- Job: the bottom of the equipment tub in a self-driving bin carrier. It carries the battery and switchgear.
- Datum: middle of the base; x right, y forward.
- Two upright side walls, 2.28 mm steel, stand with inner faces 265.4 mm apart. Each has slots 20.2 × 2.48 mm at y = −230, −100 and 30.
- Cross walls stand on it at y = −280 and 65.
- Battery: 200 × 220 mm, 9 kg, centred at y = −55. A tray clamps it with M5 screws from above at x = ±118, y = −140 and 30.
- Switchgear, M4 from above: (−102, −225), (−18, −225), (19, −225), (91, −225), (107, −248), (107, −196).
- Load: about 10 kg, tripled for bumps.
- Nobody can reach underneath to hold a nut.
- Splash from wet ground. 200 a year.

The floor has to close the tub, find its own place for welding and offer threads that work from above. A flat laser-cut S355 sheet does all three with no bends.

It is 2.28 mm thick like the walls, so the weld heats both alike. Three times 10 kg is about 300 N. Spread over the 265 mm span and a strip as long as the battery, it gives 300 × 265 / 8 = 9,900 N mm, or about 52 MPa.

The sheet is 265.2 wide, which leaves 0.1 mm a side. Three 20 mm tenons on each edge enter the walls' slots and end 0.4 mm short of the outer face, so the weld can fill the slot. The rear edge runs 4 mm past the middle of the rear cross wall, as a land for its weld.

The ten screw points are holes for clinch nuts, 6.4 mm for M5 and 5.4 mm for M4, pressed in from below. The front edge is at y = 130.

The part in FreeCAD (millimetres):

```python
"""Tub floor. Lies between the walls, and carries the battery and the switchgear.."""

import math
import FreeCAD as App
import Part
from FreeCAD import Vector

FRAME_T = 2.28
CLINCH_HOLE = {4: 5.4, 5: 6.4, 6: 8.7}
GAP = 0.3
WELD_GAP, WELD_LAND = 0.1, 4
TUB_X = 135
TUB_INSIDE = TUB_X - FRAME_T - WELD_GAP
END_Y = (-280, 289)
FLOOR_FRONT = 130
TENON_W = 20
TENON_L = FRAME_T - GAP
FLOOR_TENON_Y = (-230, -100, 30)
BATTERY_Y = -55
TRAY_SCREWS = (236, 170)
FUSE_AT = (-60, -225)
FUSE_HOLES = 84
LINK_FUSE_AT = (107, -222)
LINK_FUSE_HOLES = 52
CONTACTOR_AT = (55, -225)
CONTACTOR_HOLES = 72
SIDES = (1, -1)  # right, left


def polar(centre, r, angle):
    return (centre[0] + r * math.cos(math.radians(angle)), centre[1] + r * math.sin(math.radians(angle)))


def grid(centre, pitch):
    """The corners of a hole pattern; a single pitch gives two holes along x."""
    dx, dy = pitch if isinstance(pitch, tuple) else (pitch, 0)
    return [(centre[0] + i * dx / 2, centre[1] + j * dy / 2) for i in (-1, 1) for j in ((-1, 1) if dy else (0,))]


TRAY_FEET = grid((0, BATTERY_Y), TRAY_SCREWS)
SWITCHGEAR_SCREWS = grid(FUSE_AT, FUSE_HOLES) + grid(CONTACTOR_AT, CONTACTOR_HOLES) + [polar(LINK_FUSE_AT, LINK_FUSE_HOLES / 2, side * 90) for side in SIDES]

rear = END_Y[0] - WELD_LAND
floor = Part.makeBox(2 * TUB_INSIDE, FLOOR_FRONT - rear, FRAME_T, Vector(-TUB_INSIDE, rear, 0))
tenon_x = TUB_INSIDE + TENON_L
tenons = [Part.makeBox(2 * tenon_x, TENON_W, FRAME_T, Vector(-tenon_x, y - TENON_W / 2, 0)) for y in FLOOR_TENON_Y]
floor = floor.multiFuse(tenons).removeSplitter()

holes = [Part.makeCylinder(CLINCH_HOLE[5] / 2, FRAME_T + 2, Vector(x, y, -1)) for x, y in TRAY_FEET]
holes += [Part.makeCylinder(CLINCH_HOLE[4] / 2, FRAME_T + 2, Vector(x, y, -1)) for x, y in SWITCHGEAR_SCREWS]
floor = floor.cut(holes)

result = floor
Part.show(result)
```
